The shaft of a 400 W servomotor, 3.82 N m peak and up to 6,000 rpm. Zero is the motor's mounting face; plus points to the driven side.

- Drive end: 14 h6, plain, ending at +30.
- Front bearing 15 × 35 × 11, from −9.5 to +1.5; it fixes the shaft both ways.
- Rotor core and its end rings: bore 17 mm, from −44.7 to −16.5, pressed on.
- Brake hub: bore 14 H7, from −64 to −55, with a key 4 × 4 × 8; 1.6 N m.
- Tail bearing 12 × 28 × 8, from −83.5 to −75.5, pushed forward by a spring.
- Encoder hub: bore 8 H6, seated on the shaft's end at −91 and held by an M3 screw.
- Air gap round the rotor: 0.5 mm.
- Every piece but the front bearing and its retaining ring goes on from the tail.

Yearly need: 3,000.

The order of assembly sets the outline. A 19 mm collar between rotor and front bearing is the thickest place, and the diameters fall from there both ways: 17.05, 16, 14.025, 12.01 and 8.025 mm toward the tail, 15.01 and 13.99 toward the drive end. Each piece slides over smaller seats and stops at its own shoulder, the encoder hub at the shaft's end.

The front bearing sits between the collar and a retaining ring in a 1.1 mm groove. The core gets 0.05 mm of interference and the two hubs 0.025. The brake's keyway is 2.5 mm deep.

Strength is no worry: 3.82 N m in 14 mm gives 7 MPa of shear. Nor is bending: 100 N midway between bearings 75.5 mm apart would bend a plain 14 mm bar by 0.002 mm, against a gap of 0.5.

So C45 is enough, turned from both ends, with the long one on a centre. All seats are then ground, since bearings, magnets and encoder must run true together. The tail has an M3 thread, 7 mm deep.

The model, in CadQuery:

```python
"""Rotor shaft."""

import math
import cadquery as cq

BREAK = 0.3  # broken edges
LEAD = 0.5  # lead-in chamfers
SNUG = 0.01  # off a clamped diameter, and the grip of a bearing or a pin
PRESS = 0.025  # on the seat of a pressed hub
DRILL_POINT = 118
PITCH = {2: 0.4, 2.5: 0.45, 3: 0.5, 5: 0.8, 6: 1.0}  # ISO metric coarse
CASE_SCREW = 3  # M3, for the screw that holds the encoder hub
MOTOR_BEARING = (15, 35, 11)  # 6202
TAIL_BEARING = (12, 28, 8)  # 6001
MOTOR_SHAFT_RING = (14.3, 1.1, 1.0, 18.7, 21.5)  # DIN 471 15
FRAME_LENGTH = 68
FLANGE_T = 10
PILOT_H = 3
FRONT_LIP_T = 1.5
MOTOR_BEARING_AT = PILOT_H - FRONT_LIP_T - MOTOR_BEARING[2]
SHEET, SHEETS = 0.35, 72
STACK = SHEET * SHEETS
STACK_FRONT_AT = -18
STACK_AT = STACK_FRONT_AT - STACK
CORE_BORE = 17
MOTOR_SHAFT_D, MOTOR_SHAFT_END = 14, 30  # 14 h6, 30 from the mounting face
MOTOR_SHAFT_STEP_AT, COLLAR_D, WAIST_D, BRAKE_SEAT_D, ENCODER_SEAT_D = 3.5, 19, 16, 14, 8
TAIL_END_AT, TAIL_THREAD = -91, 7
BALANCE_T = 1.5
CORE_TIGHT = 0.05
REAR_AT = -FLANGE_T - FRAME_LENGTH
BRAKE_FACE = 3  # floor of the recess in the spigot that centres the brake
TAIL_BEARING_AT = REAR_AT + BRAKE_FACE - LEAD - TAIL_BEARING[2]
BRAKE_AT = REAR_AT + BRAKE_FACE
BRAKE_BODY = 12
BRAKE_PLATE = 2.4
BRAKE_LINING = 3
BRAKE_GAP = 0.1
BRAKE_LENGTH = BRAKE_BODY + 2 * BRAKE_PLATE + BRAKE_LINING + 2 * BRAKE_GAP
BRAKE_HUB_LENGTH = 9
BRAKE_KEY = (4, 4, 8, 2.5)  # DIN 6885 A: width, height, length, depth in the shaft
BRAKE_SHOULDER_AT = BRAKE_AT + BRAKE_LENGTH
BRAKE_KEY_AT = BRAKE_SHOULDER_AT - BRAKE_HUB_LENGTH / 2


def journal(bearing):
    """The shaft under a bearing, m5."""
    return bearing[0] + SNUG


def turned(rows):
    """The solid of a turned outline: diameter, z and, where the corner is broken, its chamfer."""
    points = []
    for i, row in enumerate(rows):
        x, z = row[0] / 2, row[1]
        if len(row) == 2:
            points.append((x, z))
            continue
        for near in (rows[i - 1], rows[(i + 1) % len(rows)]):
            dx, dz = near[0] / 2 - x, near[1] - z
            part = row[2] / math.hypot(dx, dz)
            points.append((x + dx * part, z + dz * part))
    return cq.Workplane("XZ").polyline(points).close().revolve(360, (0, 0, 0), (0, 1, 0))


def band(inside, outside, z, width):
    """A plain ring or a groove."""
    return turned([(inside, z), (outside, z), (outside, z + width), (inside, z + width)])


def drill_depth(size, depth):
    """How deep the tap drill's full diameter goes under a blind thread."""
    return depth + 2 * PITCH[size]


def point_length(diameter):
    return diameter / 2 / math.tan(math.radians(DRILL_POINT / 2))


def tapped(size, depth):
    """A blind tapped hole, from z = 0 downward."""
    core, floor = size - PITCH[size], -drill_depth(size, depth)
    return turned([(0, 0), (size, 0), (size, -depth), (core, -depth), (core, floor), (0, floor - point_length(core))])


def keyway(key, shaft, z):
    """A DIN 6885 A keyway on the +y side of a shaft."""
    floor = cq.Plane(origin=(0, shaft / 2 - key[3], z), xDir=(0, 0, 1), normal=(0, 1, 0))
    return cq.Workplane(floor).slot2D(key[2], key[0]).extrude(key[1])


MOTOR_GROOVE_AT = MOTOR_BEARING_AT + MOTOR_BEARING[2]
TAIL_SHOULDER_AT = TAIL_BEARING_AT + TAIL_BEARING[2]
ROTOR_SHAFT = [
    (0, TAIL_END_AT), (ENCODER_SEAT_D + PRESS, TAIL_END_AT, LEAD), (ENCODER_SEAT_D + PRESS, TAIL_BEARING_AT - LEAD),
    (journal(TAIL_BEARING), TAIL_BEARING_AT - LEAD, LEAD), (journal(TAIL_BEARING), TAIL_SHOULDER_AT),
    (BRAKE_SEAT_D + PRESS, TAIL_SHOULDER_AT, BREAK), (BRAKE_SEAT_D + PRESS, BRAKE_SHOULDER_AT),
    (WAIST_D, BRAKE_SHOULDER_AT, BREAK), (WAIST_D, STACK_AT - BALANCE_T - LEAD),
    (CORE_BORE + CORE_TIGHT, STACK_AT - BALANCE_T - LEAD, BREAK), (CORE_BORE + CORE_TIGHT, STACK_FRONT_AT + BALANCE_T),
    (COLLAR_D, STACK_FRONT_AT + BALANCE_T, BREAK), (COLLAR_D, MOTOR_BEARING_AT, BREAK),
    (journal(MOTOR_BEARING), MOTOR_BEARING_AT), (journal(MOTOR_BEARING), MOTOR_SHAFT_STEP_AT, BREAK),
    (MOTOR_SHAFT_D - SNUG, MOTOR_SHAFT_STEP_AT), (MOTOR_SHAFT_D - SNUG, MOTOR_SHAFT_END, LEAD), (0, MOTOR_SHAFT_END)]

result = (
    turned(ROTOR_SHAFT)
    .cut(band(MOTOR_SHAFT_RING[0], COLLAR_D, MOTOR_GROOVE_AT, MOTOR_SHAFT_RING[1]))
    .cut(keyway(BRAKE_KEY, BRAKE_SEAT_D, BRAKE_KEY_AT))
    .cut(tapped(CASE_SCREW, TAIL_THREAD).rotate((0, 0, 0), (1, 0, 0), 180).translate((0, 0, TAIL_END_AT)))
)
```
